- Joins the two sides of a shelving cart over a robot that drives in beneath. One stands at each end.
- Datum: floor, under the cart's middle; x across.
- Side frames: steel pads with faces at x ±395. M8 fixings at heights 476, 520 and 558, 17.5 mm in from the cart's end face.
- The robot fills x ±290 up to height 425. Its raised lifting blades fill x ±214 up to 527 and pass through the arch.
- Spring hangers are welded to the arch's back at x ±245 and push up with 426 N each.
- A shelf hangs at height 596.
- The robot also tows and brakes the cart with 600 N, shared by both arches.
- 400 a year.

The blades leave little height: the beam has to fit between 527 and the shelf at 596. I put its lower edge at 538, which clears the raised blades by 11 mm, and its top at 580.

That is a web only 42 mm deep, so a 28 mm flange along the top stiffens it. The hangers bend it by 426 N x 150 mm = 64 N m. On this 3 mm angle section that gives about 50 MPa, easy for S355.

Outside the blades there is more room. The opening slopes down from x 231 to 340, and beyond that the web reaches down to 464. This gives deep ends where the arch meets the side frames. The inner corners are rounded to R15.

A flange at each end turns back 35.5 mm against the pads, with three 9 mm holes for the M8 screws. The piece is cut by laser and folded on three sides.

The part in CadQuery (millimetres):

```python
"""Cart arch. Joins the two sides over the robot."""

import cadquery as cq

WALL = 3  # the arch's sheet
CART_W = 880
CART_L = 610
TUBE = 35
FRAME_TOP = 580
LEG_Y = (CART_L - TUBE) / 2
INSIDE_X = CART_W / 2 - TUBE
ARCH_Z, ARCH_TOP, ARCH_X, ARCH_FOOT = 464, 538, 231, 340
ARCH_PAD, ARCH_BOLT_Y, ARCH_BOLTS_Z = 10, LEG_Y, (476, 520, 558)  # the outer two screws also hold a shelf post in the side frame
ARCH_HALF = INSIDE_X - ARCH_PAD
CLEAR = {3: 3.4, 4: 4.5, 5: 5.5, 6: 6.6, 8: 9, 10: 11}


def both_ways(*half):
    """The corners of an outline that is symmetric about x = 0, from those of its right half."""
    return [*half, *[(-x, z) for x, z in half[::-1]]]


face, back, web = CART_L / 2, ARCH_BOLT_Y - 18, ARCH_HALF - 4 * WALL

# the front sheet with its two side flanges
sides = (
    cq.Workplane("XY", origin=(0, back, ARCH_Z))
    .box(2 * ARCH_HALF, face - back, FRAME_TOP - 2 * WALL - 1 - ARCH_Z, centered=(True, False, False))
    .edges("|Z and >Y")
    .fillet(2 * WALL)
    .faces("<Y or |Z")
    .shell(-WALL)
)

# the front sheet with its top flange
top = (
    cq.Workplane("XY", origin=(0, face - 28, ARCH_Z))
    .box(2 * web, 28, FRAME_TOP - ARCH_Z, centered=(True, False, False))
    .edges("|X and >Y and >Z")
    .fillet(2 * WALL)
    .faces("|X or <Y or <Z")
    .shell(-WALL)
)

# the opening under the arch
opening = (
    cq.Workplane("XZ", origin=(0, face, 0))
    .polyline(both_ways(
        (ARCH_FOOT + 20, ARCH_Z - 1),
        (ARCH_FOOT + 20, ARCH_Z),
        (ARCH_FOOT, ARCH_Z),
        (ARCH_X, ARCH_TOP),
    ))
    .close()
    .extrude(WALL)
    .edges("|Y exc (<X or >X)")
    .fillet(15)
)

bolts = (
    cq.Workplane("YZ")
    .pushPoints([(ARCH_BOLT_Y, z) for z in ARCH_BOLTS_Z])
    .circle(CLEAR[8] / 2)
    .extrude(ARCH_HALF, both=True)
)

result = sides.union(top).cut(opening).cut(bolts)
```
